- Diners rest their feet on this piece, which runs lengthwise under the middle of a table and ties its two end frames together.
- Datum: mid-length, 161 mm above the floor.
- End stretchers: inner faces 1,205 mm apart, 42 mm high and centred on the datum height. Each has a mortise 14.2 high and 41 deep for a tenon up to 85 wide; its rounded ends lie beyond that.
- Two 10 mm pegs at each end, driven from above, 28 mm either side of the centre line and 20 mm in from the face.
- Load: a person standing at mid-span, 1,000 N. Daily rubbing by shoes.
- Chairs push in from both long sides, so it should stay near the centre line.
- 120 needed a year.

A foot rest wants width and a load wants depth, but the end stretchers are only 42 mm high. The piece therefore lies flat, 100 mm wide and 42 mm deep. One person at mid-span gives 1,000 x 1,205 / 4 = 301 Nm, about 11 MPa in oak that breaks near 90 MPa. At 50 mm either side of the centre line, it leaves the chairs their room.

The tenons lie flat too: 85 mm wide, 14 mm thick and 40 mm long. That is a third of the depth, so 14 mm of wood stays above and below. Two pegs through each keep the shoulders tight when the end frames are pushed apart.

Both upper edges have an 8 mm ovolo with a 1.5 mm step, which takes off the corner where shoes rest. The bar is sawn from straight-grained oak; tenons, moulding and peg holes are then cut on the router.

The part in OpenSCAD (millimetres):

```openscad
// Centre stretcher.

$fn = 96;

SIDES = [-1, 1];
LEG_Y = 635;
STRETCHER_H = 42;
END_STRETCHER_W = 65;
CENTRE_STRETCHER_W = 100;
OVOLO_R = 8;
OVOLO_STEP = 1.5;
CENTRE_SPAN = 2 * LEG_Y - END_STRETCHER_W;
TENON_L = 40;
CENTRE_TENON_T = 14;
CENTRE_TENON_W = 85;
PEG_D = 10;
PEG_INSET = 20;
CENTRE_PEG_XS = [-28, 28];
CENTRE_PEGS = [for (end = SIDES, x = CENTRE_PEG_XS) [x, end * (CENTRE_SPAN / 2 + PEG_INSET)]];
eps = 0.1;

module stretcher_profile() {
    shoulder_h = STRETCHER_H - OVOLO_STEP - OVOLO_R;

    hull() {
        translate([-CENTRE_STRETCHER_W / 2, -STRETCHER_H / 2])
            square([CENTRE_STRETCHER_W, shoulder_h]);
        for (side = SIDES)
            translate([side * (CENTRE_STRETCHER_W / 2 - OVOLO_R), shoulder_h - STRETCHER_H / 2])
                circle(r = OVOLO_R);
    }
    square([CENTRE_STRETCHER_W - 2 * OVOLO_R, STRETCHER_H], center = true);
}

module stretcher() {
    difference() {
        union() {
            rotate([90, 0, 0])
                linear_extrude(height = CENTRE_SPAN, center = true)
                    stretcher_profile();
            cube([CENTRE_TENON_W, CENTRE_SPAN + 2 * TENON_L, CENTRE_TENON_T], center = true);
        }
        for (peg = CENTRE_PEGS)
            translate(peg)
                cylinder(d = PEG_D, h = CENTRE_TENON_T + 2 * eps, center = true);
    }
}

stretcher();
```
